This is the lower hull of a tracked pool robot, and everything else fastens to it. Datum: z from the floor, y rearward from the front axle, x from the middle.

- Drive unit: four screw points at (±80, 38) and (±80, 70), underside at z = 37.
- Basket: 186 x 122 mm at its foot, centred on y = 171, underside at z = 22. It draws through two 170 x 14 mm intakes at y = 149 and 193.
- Shells: screw points at (±86, -13), z = 150, and at (±117, 150) and (±30, 265), z = 134. The front pair takes 160 N forward when the robot is lifted full.
- Brush of radius 38.5 about y = -21, z = 37.6; roller of radius 36.8 about y = 287.6, z = 35.9.
- Side frames, each side: screws at y, z = (-41, 85), (10, 109) and (30, 36), seats at x = 165; (130, 72) and (228, 42), at x = 167. A 25 mm boss about y = 38.1, z = 81.6, in which the drive pinion runs, reaches in through the hull's side to x = 150.5.
- Belly strip behind the intakes: 252 mm long and 3 mm thick, at y = 229, pushed up into a groove as far as z = 17. Five barbed tabs of 12 x 2 mm, 56 mm apart, catch at z = 19.
- Drain flaps, one each side, under the floor at x = ±128: suction holds them shut. Each hangs by two 4 mm knobs at y = 207, 20 mm apart.
- It must drain when lifted out. Sun and chlorinated water; 30,000 a year.

So many fixed points in one wet, sunlit part suit a single ASA moulding with a 2.5 mm floor and slightly thicker sides. Its belly lies 12 mm above the floor. Tunnels of radius 41 and 39.5 mm leave the brush and roller about 2.5 mm.

The shells stand on hollow tapered posts, 9 mm across at the top. Each front post takes 80 N at 73 mm above its foot, which bare would mean about 34 MPa, close to the yield of ASA. A 2.6 mm web therefore ties each one to the front wall.

The posts under the drive unit are hollow from below, so its screws go in through the belly. Ribs round the basket's place guide it down onto raised frames about the intakes. Slotted grilles in the floor drain the hull.

The mould opens vertically. One slide forms the nose, and two more form the side bosses for the frames.

CAD program (FreeCAD, mm):

```python
"""Chassis."""

import math
import FreeCAD as App
import Part
from FreeCAD import Vector

WALL = 2.5  # chassis, housings
SKIN = 2.2  # shells and covers
RIB = 1.6
SEAM = 0.3  # between two shells
DRAFT = 1
SIDES = (1, -1)
UP, DOWN, OUT, IN = Vector(0, 0, 1), Vector(0, 0, -1), Vector(1, 0, 0), Vector(-1, 0, 0)
PILOT, CLEAR, BOSS, WELL = 2.8, 3.8, 7.6, 8
PIN_DRAFT = 0.55
BELT_PITCH = 9.1
FRONT_TEETH = 44
REAR_TEETH = 22
BELT_TREAD = 4
WHEELBASE = 289.4  # 97 pitches round both wheels
FRONT_R, REAR_R = (teeth * BELT_PITCH / math.tau for teeth in (FRONT_TEETH, REAR_TEETH))
FRONT = Vector(0, FRONT_R + BELT_TREAD, 0)  # axes are (y, z)
TRACK_TILT = -math.degrees(math.asin((FRONT_R - REAR_R) / WHEELBASE))
REAR = FRONT + App.Rotation(UP, TRACK_TILT).multVec(Vector(WHEELBASE, 0, 0))
MODULE, RING_TEETH, DRIVE_TEETH, BRUSH_TEETH = 1.5, 72, 18, 23
DRIVE_ANGLE, BRUSH_ANGLE = 20, 235
DRIVE = FRONT + App.Rotation(UP, DRIVE_ANGLE).multVec(Vector(MODULE * (RING_TEETH - DRIVE_TEETH) / 2, 0, 0))
BRUSH = FRONT + App.Rotation(UP, BRUSH_ANGLE).multVec(Vector(MODULE * (RING_TEETH - BRUSH_TEETH) / 2, 0, 0))
HULL_SCREWS, NOSE_SCREW = [(10, 109, 165, 18), (30, 36, 165, 15.7), (130, 72, 167, 11.7), (228, 42, 167, 23.5)], (-41, 85, 165, 16.5)
FRAME_SCREWS = [*HULL_SCREWS, NOSE_SCREW]
NOSE_BOSS_X = 146
DRIVE_HUB_D = 18
KEEL = [(0, -21), (56, -19), (102, -10), (135, 8), (150, 38), (153.5, 88), (153, 150), (147.5, 206), (128, 246), (92, 268), (48, 277), (0, 279)]
BILGE = [(0, -42), (58, -40), (107, -29), (140, -5), (154, 32), (157, 86), (157, 150), (153, 210), (135, 254), (99, 281), (52, 292), (0, 295)]
WAIST = [(0, -43), (60, -41), (112, -31), (148, -6), (166, 32), (171, 86), (170, 150), (164, 214), (145, 262), (106, 290), (55, 302), (0, 305)]
BELLY_Z = 12
BILGE_LEVEL = (129, -0.17)
WAIST_LEVEL = (137, -0.08)
LIP_H = 3
LIP_T = 1.65
NOSE_R, NOSE_FLARE, NOSE_X, NOSE_END, CHEEK_Z = 53, 6.5, 158, 45, 57
MOUTH_X, MOUTH_Z, MOUTH_R, NOSE_VENT = 137, 70, 10, (147, -4)
BRUSH_ROOM, ROLLER_ROOM = 41, 39.5
FRONT_POST, FRONT_POST_Z, POST_D = (86, -13), 150, 9
POST_WEB = 2.6
POST_WEB_Z = 140
SIDE_POSTS, SIDE_POST_Z = [(117, 150), (30, 265)], 134
BOX_FEET, BOX_FOOT_Z = [(80, 38), (80, 70)], 37
BASKET_Y, SLOT_OFFSET, SLOT = 171, 22, (170, 14)  # the intake slots
STRIP_Y = 229
STRIP_L = 252
STRIP_T = 3
STRIP_Z = 17
STRIP_TABS, STRIP_TAB, STRIP_TAB_PITCH = 5, (12, 2), 56
DRAIN, DRAIN_SLOT, DRAIN_PITCH, KNOB_Y, KNOB_PITCH = (128, 186), (7, 28), 10, 207, 20
BASKET_BOTTOM = (186, 122)
BASKET_Z = (24, 205)


def peg(at, d, length, way=UP, draft=DRAFT):
    """A boss, pin or hole of diameter d at its root; it narrows by the draft (or widens, if that is negative)."""
    if not draft:
        return Part.makeCylinder(d / 2, length, Vector(*at), way)
    return Part.makeCone(d / 2, d / 2 - length * math.tan(math.radians(draft)), length, Vector(*at), way)


def lines(points):
    return [Part.LineSegment(a, b).toShape() for a, b in zip(points, points[1:])]


def panel(width, height, radius=0.0, at=(0, 0), z=0.0):
    """The outline of a rectangle with rounded corners, at height z."""
    x, y = width / 2 - radius, height / 2 - radius
    centres = [Vector(at[0] + i * x, at[1] + j * y, z) for i, j in ((1, 1), (-1, 1), (-1, -1), (1, -1))]
    if not radius:
        return Part.Wire(lines(centres + centres[:1]))
    corners = [Part.ArcOfCircle(Part.Circle(c, UP, radius), k * math.pi / 2, (k + 1) * math.pi / 2) for k, c in enumerate(centres)]
    edges = []
    for a, b in zip(corners, corners[1:] + corners[:1]):
        edges += [a.toShape(), Part.LineSegment(a.EndPoint, b.StartPoint).toShape()]
    return Part.Wire(edges)


def prism(width, height, radius, at, z, length, draft):
    """A panel drawn up from z, narrowing by the draft."""
    by = length * math.tan(math.radians(draft))
    top = panel(width - 2 * by, height - 2 * by, radius - by if radius else 0, at, z + length)
    return Part.makeLoft([panel(width, height, radius, at, z), top], True, True)


def taper(low, high):
    """A straight loft between two polygons in space: ribs, lugs and drafted walls."""
    return Part.makeLoft([Part.Wire(lines(points + points[:1])) for points in (low, high)], True, True)


def rib(a, b, z0, z1, thick=RIB, draft=0.6):
    """An upright rib from a to b, rooted at z0 and thinner at z1."""
    a, b = Vector(*a, 0), Vector(*b, 0)
    along = (b - a).normalize()
    across = along.cross(UP)
    lean = abs(z1 - z0) * math.tan(math.radians(draft))
    return taper(*([(a + along * i if end else b - along * i) + across * (side * (thick / 2 - i)) + Vector(0, 0, z) for end, side in ((1, 1), (1, -1), (0, -1), (0, 1))]
                   for z, i in ((z0, 0), (z1, lean))))


def mirrored(spots):
    return [(side * x, *rest) for x, *rest in spots for side in SIDES]


def polar(radius, angle):
    return radius * math.cos(math.radians(angle)), radius * math.sin(math.radians(angle))


def height(level, y):
    return level[0] + level[1] * y


def inset(plan, by):
    """The plan moved inward."""
    around = [Vector(x, y, 0) for x, y in [(-plan[1][0], plan[1][1]), *plan, (-plan[-2][0], plan[-2][1])]]
    moved = [p - (b - a).normalize().cross(UP) * by for a, p, b in zip(around, around[1:], around[2:])]
    return [(p.x, p.y) for p in moved]


def spline(points, start, end):
    """The smooth cubic through the points, one unit of parameter apart, with the tangents start and end."""
    sweep = [(0.0, start)]
    for before, after in zip(points, points[2:]):
        c, d = sweep[-1]
        sweep.append((1 / (4 - c), ((after - before) * 3 - d) * (1 / (4 - c))))
    tangents = [end]
    for c, d in sweep[::-1]:
        tangents = [d - tangents[0] * c] + tangents
    poles = [points[0], points[0] + start * (1 / 3)]
    for i in range(1, len(points) - 1):
        poles.append(points[i] * 2 - points[i + 1] + (tangents[i] * 2 + tangents[i + 1]) * (1 / 3))
    poles += [points[-1] - end * (1 / 3), points[-1]]
    curve = Part.BSplineCurve()
    curve.buildFromPolesMultsKnots(poles, [4] + [1] * (len(points) - 2) + [4], [float(i) for i in range(len(points))], False, 3)
    return curve.toShape()


def ring(plan, level, by=0.0, lift=0.0):
    half = [Vector(x, y, height(level, y) + lift) for x, y in inset(plan, by)]
    left = spline(half, Vector(half[1].x, 0, 0), Vector(-half[-2].x, 0, 0))
    return Part.Wire([left, left.mirror(Vector(0, 0, 0), OUT)])


def tub(by=0.0):
    """The chassis below the waist, with the lip that locates the shells; by is the depth into its wall, 0 to 1."""
    lip = SKIN + SEAM + by * LIP_T
    rings = [ring(KEEL, (BELLY_Z, 0), by * 2.6, by * WALL), ring(BILGE, BILGE_LEVEL, by * 3.3)]
    if by:
        rings += [ring(WAIST, WAIST_LEVEL, lip + 0.2, -0.5), ring(WAIST, WAIST_LEVEL, lip - 0.1, LIP_H + 1)]
    else:
        rings += [ring(WAIST, WAIST_LEVEL), ring(WAIST, WAIST_LEVEL, lip + 0.1, 0.05), ring(WAIST, WAIST_LEVEL, lip + 0.45, LIP_H)]
    return Part.makeLoft(rings, True, True)


def nose_radius(x):
    return NOSE_R + NOSE_FLARE * (x / NOSE_X) ** 6


def nose(by=0.0):
    """The barrel round the front axle, which flares toward the tracks; rooms are open below, behind and at both ends."""
    sections, past = [], 1 if by else 0
    for k in range(-6, 7):
        x = k * (NOSE_X + past) / 6
        r, low, end = nose_radius(x) - by, CHEEK_Z - past, NOSE_END + past
        start = 181 if by > SKIN / 2 + 0.1 else 180 + math.degrees(math.asin((FRONT.y - low - 1) / r))
        arc = [Vector(x, y, FRONT.y + z) for y, z in (polar(r, a) for a in (start - 3 * (start == 181), 135, 91))]
        corners = [arc[-1], Vector(x, end, arc[-1].z + 1), Vector(x, end, low), Vector(x, arc[0].y + (-0.3 if start == 181 else 0.2), low), arc[0]]
        sections.append(Part.Wire([Part.Arc(*arc).toShape(), *lines(corners)]))
    return Part.makeLoft(sections, True, False, False, 8)


def tunnel(axis, radius, way):
    """The room for a roller: open below, and toward the front (way -1) or the rear (1)."""
    y, z = axis
    arc = [Vector(-200, y + way * dy, z + dz) for dy, dz in (polar(radius, a) for a in (177, 135, 90))]
    corners = [arc[-1], Vector(-200, y + way * 70, z + radius), Vector(-200, y + way * 70, 0), Vector(-200, arc[0].y - way * 2, 0), arc[0]]
    room = Part.Wire([Part.Arc(*arc).toShape(), *lines(corners)])
    return Part.Face(room).extrude(Vector(400, 0, 0))


def tunnels(by=0.0):
    return [tunnel((BRUSH.x, BRUSH.y), BRUSH_ROOM + by, -1), tunnel((REAR.x, REAR.y), ROLLER_ROOM + by, 1)]


def post(x, y, z0, z1, d=POST_D):
    """A tapered post with its top of diameter d at z1."""
    return peg((x, y, z1), d, z1 - z0, DOWN, -1.6)


def chassis_posts():
    """x, y, foot and top of the hollow posts that carry the shells."""
    return mirrored([(*FRONT_POST, BRUSH.y + BRUSH_ROOM - 2, FRONT_POST_Z), (*SIDE_POSTS[0], BELLY_Z + 1, SIDE_POST_Z), (*SIDE_POSTS[1], REAR.y + 28, SIDE_POST_Z)])


def slot_places():
    return [(0, BASKET_Y + side * SLOT_OFFSET) for side in SIDES]


def nose_boss():
    """Takes the left frame's screw ahead of the front axle; a web joins it to the barrel, and its inner end leans by the draft."""
    y, z, x, _ = NOSE_SCREW
    wall = FRONT + (Vector(y, z, 0) - FRONT).normalize() * (NOSE_R + NOSE_FLARE)
    across = App.Placement(Vector(0, 0, 0), App.Rotation(Vector(1, 1, 1), 120))  # x, y, z become y, z, x
    web = rib((y, z), (wall.x, wall.y), NOSE_BOSS_X - 1, NOSE_X - SEAM, RIB + 0.2).transformed(across.toMatrix())
    boss = web.common(nose(WALL / 2)).fuse(peg((x, y, z), BOSS, x + 1 - NOSE_BOSS_X, IN, -0.6))
    keep = Part.makeBox(40, 60, 60, Vector(0, -30, -30)).rotated(Vector(0, 0, 0), Vector(0, 1, 0), -DRAFT)
    return boss.common(keep.translated(Vector(NOSE_BOSS_X, y, z))).removeSplitter()


floor = BELLY_Z + WALL
mid_wall = tub(0.5)
room = tub(1).cut(tunnels(WALL))

mouth = prism(2 * MOUTH_X, 60, MOUTH_R, (0, MOUTH_Z - 30), 30, 40, -DRAFT).rotated(Vector(0, 0, 0), OUT, 90)
barrel = nose().cut([nose(WALL), mid_wall]).cut(mouth)
barrel = barrel.cut([Part.makeCylinder(2, 16, Vector(x, y, 112)) for x, y in mirrored([NOSE_VENT])])  # air vents

chassis = tub().fuse([post(*spot) for spot in chassis_posts()]).removeSplitter()
chassis = chassis.cut(tunnels())
fittings = [post(*spot) for spot in chassis_posts()] + [post(x, y, floor - 1, BOX_FOOT_Z, WELL + 4.5) for x, y in mirrored(BOX_FEET)]
fittings += [rib((x, y), (x, WAIST[0][1]), foot, POST_WEB_Z, POST_WEB) for x, y, foot, _ in chassis_posts()[:2]]
fittings += [prism(SLOT[0] + 5.5, SLOT[1] + 5.5, 4, at, BELLY_Z, BASKET_Z[0] - 2 - BELLY_Z, DRAFT) for at in slot_places()]
fittings += [prism(STRIP_L + 5, STRIP_T + 5, 0, (0, STRIP_Y), BELLY_Z, STRIP_Z + 2 - BELLY_Z, DRAFT)]
for side in SIDES:  # ribs that guide the basket down onto the slots
    fittings += [rib((side * (BASKET_BOTTOM[0] / 2 + 1.2), y), (side * 108, y), BELLY_Z, 36, 2) for y in (BASKET_Y - 42, BASKET_Y + 42)]
    fittings += [rib((side * 72, BASKET_Y + way * (BASKET_BOTTOM[1] / 2 + 1.2)), (side * 72, BASKET_Y + way * 76), BELLY_Z, 36, 2) for way in SIDES]
chassis = chassis.cut(room.cut(fittings))
chassis = chassis.fuse(barrel).removeSplitter()
chassis = chassis.fuse([peg((side * x, y, z), BOSS, x - 139, Vector(-side, 0, 0), -0.6).cut(mid_wall) for y, z, x, _ in HULL_SCREWS for side in SIDES]).removeSplitter()
boss = nose_boss()
chassis = chassis.fuse([boss, boss.mirror(Vector(0, 0, 0), OUT)]).removeSplitter()
chassis = chassis.cut([peg((side * x, y, z), PILOT + 0.1, depth, Vector(-side, 0, 0), PIN_DRAFT) for y, z, x, depth in FRAME_SCREWS for side in SIDES])
chassis = chassis.cut([peg((side * 140, DRIVE.x, DRIVE.y), DRIVE_HUB_D + 7.4, 20, Vector(side, 0, 0), -DRAFT) for side in SIDES])
for x, y, foot, top in chassis_posts():
    chassis = chassis.cut([post(x, y, foot - 4, top - 14, POST_D - 3.4), peg((x, y, top), PILOT, 11.7, DOWN, 0)])
for x, y in mirrored(BOX_FEET):
    chassis = chassis.cut([post(x, y, BELLY_Z - 1, BOX_FOOT_Z - WALL, WELL), peg((x, y, BOX_FOOT_Z), CLEAR, WALL, DOWN, 0)])
chassis = chassis.cut([prism(SLOT[0] + 1, SLOT[1] + 1, 2, at, BELLY_Z - 1, 12, 2) for at in slot_places()])
chassis = chassis.cut(prism(STRIP_L + 0.2, STRIP_T, 0, (0, STRIP_Y), BELLY_Z, STRIP_Z - BELLY_Z, DRAFT))
tab_l, tab_t = STRIP_TAB[0] + 0.6, STRIP_TAB[1] + 0.1
chassis = chassis.cut([Part.makeBox(tab_l, tab_t, 3, Vector((i - (STRIP_TABS - 1) / 2) * STRIP_TAB_PITCH - tab_l / 2, STRIP_Y - tab_t / 2, STRIP_Z - 0.5))
                       for i in range(STRIP_TABS)])
drains = []  # drain grilles, and the holes for their flaps' knobs
for x, y in mirrored([DRAIN]):
    drains += [Part.Face(panel(*DRAIN_SLOT, 2, (x + i * DRAIN_PITCH, y), BELLY_Z)).extrude(Vector(0, 0, WALL)) for i in (-1, 0, 1)]
    drains += [Part.makeCylinder(2, WALL, Vector(x + side * KNOB_PITCH / 2, KNOB_Y, BELLY_Z)) for side in SIDES]
chassis = chassis.cut(drains)
chassis = chassis.cut(prism(9, 12, 1, (0, WAIST[0][1] + 2), WAIST_LEVEL[0] + 0.5, 10, -DRAFT))  # a breather: a notch in the middle of the front rim

result = chassis.removeSplitter()
Part.show(result)
```
